Two small wheels run one behind the other at the end of each support leg of a pallet truck. They are carried between a pair of side plates that rock on a pin, so that both wheels stay on the floor. Please design the side plate. One plate fits all four places, so 600 a year.

Datum is the pivot, 42.5 above the floor. The pivot bush is 23 outside and 8 long. The wheel axles lie 55 ahead of and 55 behind the pivot, level with it, and their 16 mm ends are a press fit. The leg leaves 9 mm between the axle's shoulder and its own cheek, and the plate mustn't rub there. A fixed 12 mm screw stands 29 behind the pivot and 10 above it, and must end the swing at about 4 degrees either way.

Each plate carries 3.6 kN at the pivot. Nothing may come lower than 10 above the floor or higher than 80. Floors are dry, with some grit.

This is a flat beam on a central pivot, loaded at both ends, so plate is enough: 8 mm S355, laser-cut and zinc plated. The 8 mm matches the bush's length and leaves 1 mm to the leg's cheek. That gap alone doesn't prevent rubbing: nothing holds the plates sideways on the pin, so the pair can slide 1 mm until one touches its cheek. So a 20 x 28 x 0.5 mm shim goes on the 20 mm pin between each plate and its cheek. It keeps them 0.5 mm apart, and leaves the pair 0.5 mm of side play either way. The shims are bought, one for each plate, and the model below has only the plate.

The outline is a slot shape, 164 long and 54 high. It clears the floor by 15.5 mm and leaves 15.5 mm of steel above and below the bush. Each axle puts 1.8 kN on a 55 mm arm. Through the bush hole that gives 99 N m / 3,590 mm3 = 28 MPa.

The bush and axle holes are reamed, as both are press fits. The stop hole is 16.5, so the 12 mm screw has 2.25 mm of play all round. At 30.7 mm from the pivot that is 4.2 degrees each way. The plate is flat on both faces, so the same one serves either side of the leg, always with the stop hole to the same end.

CAD program (CadQuery, mm):

```python
"""Rocker."""

import cadquery as cq

SIDES = (1, -1)  # ahead of the pivot, behind it
BOGIE_SPAN = 55
ROCKER = 8  # leaves 1 mm to the leg's cheek, for a 0.5 mm shim on the pin
AXLE_END = 16
ROCKER_STOP_HOLE = 16.5
ROCKER_STOP_AT = (-29, 10)
ROCKER_BUSH = 23


rocker = (
    cq.Workplane("YZ")
    .slot2D(2 * BOGIE_SPAN + 54, 54)
    .circle(ROCKER_BUSH / 2)
    .pushPoints([(side * BOGIE_SPAN, 0) for side in SIDES])
    .circle(AXLE_END / 2)
    .pushPoints([ROCKER_STOP_AT])
    .circle(ROCKER_STOP_HOLE / 2)
    .extrude(ROCKER / 2, both=True)
)

result = rocker
```
